Two lithium cells keep a robot's position counts while its power is off. They sit on a small circuit board inside the base, and have to be changed every few years without opening anything else. This part closes their opening and carries the board.

Origin: the middle of the opening.
- The opening is 56 × 160 mm, in a flat pad of 76 × 204 mm on top of the base. The pad has M5 threads at (±26, ±90).
- The board is 50 × 124 × 1.6 mm, with 3.2 mm holes at (±20, ±57). It hangs below, with its back 7 mm under the pad's plane, and comes out together with this part.
- Carton dust falls on it, and someone may lean on it.
- One per robot, 300 a year.

A flat plate does this, so it is laser-cut from 3 mm mild steel, tumbled and powder coated. It needs no bends or tooling. At 3 mm it stays flat under a leaning hand across the 56 mm opening.

It measures 72 × 200 mm, 2 mm inside the pad on every side, with 6 mm corners. Four 5.5 mm holes take the M5 screws.

The board hangs on four standoffs pressed into 4.2 mm holes at its own hole pattern. They are self-clinching and 10 mm long, with their heads in the plate's thickness, which puts the board's back 7 mm below the plate. Mild steel is soft enough to flow round them. The holes are reamed after cutting, since a press fit needs a truer hole than the laser leaves. Capped plugs close them during coating: 0.07 mm of powder on the wall would leave only about 4.06 mm, and the heads must sink into bare steel. The board then lifts out with the lid, cells upward once it is turned over.

The model, in FreeCAD:

```python
"""Battery lid."""

import FreeCAD as App
import Part
from FreeCAD import Vector


def grid(xs, ys):
    return [(x, y) for x in xs for y in ys]


CLEARANCES = {3: 3.4, 4: 4.5, 5: 5.5, 6: 6.6, 8: 9, 10: 11, 12: 13.5, 16: 17.5}
LID = (72, 200, 3)
LID_HOLES, LID_SCREW = grid((-26, 26), (-90, 90)), (5, 12, "ISO7380")  # size, length, kind
BOARD_HOLES = grid((-20, 20), (-57, 57))


def drilled(body, points, diameter, depth):
    top = body.BoundBox.ZMax
    return body.cut([Part.makeCylinder(diameter / 2, depth, Vector(x, y, top - depth)) for x, y in points])


STANDOFF_HOLE, SHEET_CORNER = 4.2, 6


def blank(size):
    box = Part.makeBox(*size, Vector(-size[0] / 2, -size[1] / 2, 0))
    corners = [e for e in box.Edges if e.BoundBox.ZLength > size[2] / 2]
    return box.makeFillet(SHEET_CORNER, corners)


lid = blank(LID)
lid = drilled(lid, LID_HOLES, CLEARANCES[LID_SCREW[0]], LID[2])
lid = drilled(lid, BOARD_HOLES, STANDOFF_HOLE, LID[2])

result = lid
Part.show(result)
```
